This is the tip of a cleaning pen that enters an MPO adapter 9.6 mm wide in z and 5.0 in y, 5.7 over a 3.4 mm keyway on the -y side; its front is at x 11.5, its axis at y 0, z 0, and it seats on the facing plug's housing, past a ferrule 6.5 wide, with up to 100 N. Inside, a sprung head with a 3.2 x 5.8 blade slides 3 mm and must stop with its 7.1 high collar at x 23.5, a ribbon 3.4 x 0.12 runs along both of its flat sides, and a stem's tapered plug, about 7.5 high, fills x 34 to 44 with 1 mm wide barbs above and below at x 41 to 42.5. The body slides in a 7.2 x 10 tunnel that starts at x 37.5, a cap's hooks catch behind x 19.5, and 50,000 a year are needed.

Acetal slides well in the tunnel and lets the snaps flex. The front copies an MPO plug at 9.54 x 4.94 mm, with a 3 mm key and chamfers that lead it in.

A notch 6.9 mm wide and 2 deep lets the ferrule pass between two prongs. Their chamfered tips bear on about 2.4 mm² each, so 100 N gives 21 MPa.

Behind x 19.5 the width drops to 8.44 mm for the cap's hooks. The body behind is 6.8 x 9.6 mm, which leaves 0.2 mm a side in the tunnel.

The bore guides the blade with 0.05 mm a side and widens at x 23.5 into the socket, which makes the shoulder that holds the collar. It tapers so that one long core draws out at the rear. Shallow channels beside the socket give the ribbon room. Slits free a short tongue above and below, each with a window for a barb, while the socket's sides stay whole.

The part in CadQuery (millimetres):

```python
"""Nozzle."""

from math import radians, tan

import cadquery as cq

FINE = 0.6
PLAY = 0.2
FIT = 0.1
SNUG = 0.05
TIGHT = 0.02
WELL_DEPTH = 0.3
NECK_Z = 6.2
NECK_FLOOR = 1.2
NECK_ROOF = NECK_Z - NECK_FLOOR
RIBBON_W = 3.4
RIBBON_T = 0.12
REEL_TOP = RIBBON_W / 2 + PLAY
PLUG_W, PLUG_T, PLUG_NECK, PLUG_KEY, KEY_W, PLUG_CATCH = 9.54, 4.94, 8.44, 5.64, 3, 8
TIP_X, PRONG_L, PRONG_GAP, SHOULDER_X, NOZZLE_END = 11.5, 2, 6.9, 23, 44  # the prongs pass an MT ferrule, 6.5 at most, and seat on its plug's housing
NECK_X, NOZZLE_Y, NOZZLE_Z, TIP_LEAD = TIP_X + PLUG_CATCH, 3.4, NECK_ROOF - PLAY, 0.6
COLLAR_X, COLLAR_END, BLADE_Y, BLADE_Z, SOCKET_Z, NOZZLE_GATE = 23.5, 25, 1.6, 2.9, 3.8, (30, 0)
SNAP_X = (41, 42.5)
SNAP_W = 1
SLIT_X = 38
SLIT_Y = (1.2, 1.8)
HEAD_SPRING = dict(wire=0.35, outer=2.5, active_coils=12, free_length=11, fitted_length=9)
STEM_X, PLUG_Y = COLLAR_END + HEAD_SPRING["fitted_length"], 1.9
STEM_Y = 2.85
RAMP_X = 61


def narrowed(size, length):
    """A half width, so far further along its draft."""
    return size - length * tan(radians(FINE))


def ramp_y(x):
    """Half the width at x of the stem's wedge, which the ribbon runs along."""
    return PLUG_Y + (STEM_Y - PLUG_Y) * (x - STEM_X) / (RAMP_X - STEM_X)


def socket_z(x):
    """Half the height at x of the nozzle's socket."""
    return narrowed(SOCKET_Z, NOZZLE_END - x)


def span(wp, x0, x1, y0, y1):
    """A rectangle given by its limits."""
    return wp.moveTo((x0 + x1) / 2, (y0 + y1) / 2).rect(abs(x1 - x0), abs(y1 - y0))


def symmetric(wp, *side):
    """An outline given by the corners of its upper half, in rising x."""
    return wp.polyline([(x, -y) for x, y in side] + list(side[::-1])).close()


def duct(*rows):
    """A straight-sided body along x through rectangles: x, half the width, half the height."""
    sections = [cq.Workplane("YZ", origin=(x, 0, 0)).rect(2 * y, 2 * z).val() for x, y, z in rows]
    return cq.Workplane(obj=cq.Solid.makeLoft(sections, True))


def gate_well(centre, z):
    """A dimple in an underside, which keeps the gate's stub off the face that runs."""
    return cq.Workplane("XY", origin=(*centre, z)).circle(1.2).extrude(WELL_DEPTH, taper=30)


def nozzle_bore():
    """From the front: the head's guide, a tapered socket for its collar and the stem, and channels for the ribbon"""
    y, z, deep = BLADE_Y + SNUG, BLADE_Z + SNUG, 2 * RIBBON_T + SNUG
    guide = duct((TIP_X, narrowed(y, COLLAR_X - TIP_X), narrowed(z, COLLAR_X - TIP_X)), (COLLAR_X, y, z))
    socket = duct((COLLAR_X, y, socket_z(COLLAR_X)), *[(x, ramp_y(x) + TIGHT, socket_z(x)) for x in (STEM_X, NOZZLE_END)])
    channels = duct((COLLAR_X, y, REEL_TOP), *[(x, ramp_y(x) + deep, narrowed(REEL_TOP, COLLAR_X - x)) for x in (STEM_X, NOZZLE_END)])
    return guide.union(socket).union(channels)


def nozzle_notch():
    """Room for the ferrule between two prongs."""
    outline = symmetric(cq.Workplane("XZ"), (TIP_X - 1, PRONG_GAP / 2 + SNUG), (TIP_X + PRONG_L, PRONG_GAP / 2))
    return outline.extrude(NOZZLE_Y + 1, both=True)


top, step, end = PLUG_W / 2, (PLUG_W - PLUG_NECK) / 2, SHOULDER_X + 1
key_x, key_y = TIP_X + PRONG_L, PLUG_T / 2 - PLUG_KEY

# the plug's flats, with a lead-in
flats = symmetric(
    cq.Workplane("XY"), (TIP_X, PLUG_T / 2 - TIP_LEAD), (TIP_X + 2 * TIP_LEAD, PLUG_T / 2), (end, PLUG_T / 2)
).extrude(top + 1, both=True, taper=FINE)

# its round ends, likewise
ends = (
    cq.Workplane("XY")
    .polyline([(TIP_X - 1, 0), (end + 1, 0), (end + 1, top), (TIP_X + 1, top), (TIP_X - 1, top - 1)])
    .close()
    .revolve(360, (0, 0, 0), (1, 0, 0))
)

# its neck, where the cap's hooks rest
neck = symmetric(
    cq.Workplane("XZ"),
    (0, top + step),
    (NECK_X - step, top + step),
    (NECK_X + step, PLUG_NECK / 2),
    (end + 1, PLUG_NECK / 2),
).extrude(PLUG_T, both=True)

# its key
key = (
    cq.Workplane("XY")
    .polyline([(key_x, 0), (key_x, key_y + TIP_LEAD), (key_x + 2 * TIP_LEAD, key_y), (end, key_y), (end, 0)])
    .close()
    .extrude(KEY_W / 2, both=True)
)

# body
body = span(cq.Workplane("XY"), SHOULDER_X, NOZZLE_END, -NOZZLE_Y, NOZZLE_Y).extrude(NOZZLE_Z, both=True, taper=FINE)

nozzle = (
    flats.intersect(ends)
    .intersect(neck)
    .union(key)
    .union(body)
    .edges()
    .filter(lambda e: abs(e.Center().z) > NOZZLE_Z - FIT and end < e.Center().x < NOZZLE_END - 1)
    .fillet(0.7)
    .cut(nozzle_bore())
    .cut(nozzle_notch())
    .cut(gate_well(NOZZLE_GATE, -NOZZLE_Z))
)

for s in (-1, 1):  # tongues with windows for the stem's barbs; the socket's sides and corners stay whole
    windows = span(
        cq.Workplane("XY", origin=(0, 0, s * NOZZLE_Z)),
        SNAP_X[0] - PLAY, SNAP_X[1] + SNUG, -SNAP_W / 2 - FIT, SNAP_W / 2 + FIT,
    )
    for y in (-1, 1):
        windows = span(windows, SLIT_X, NOZZLE_END, y * SLIT_Y[0], y * SLIT_Y[1])
    nozzle = nozzle.cut(windows.extrude(-s * NOZZLE_Z / 2))

result = nozzle
```
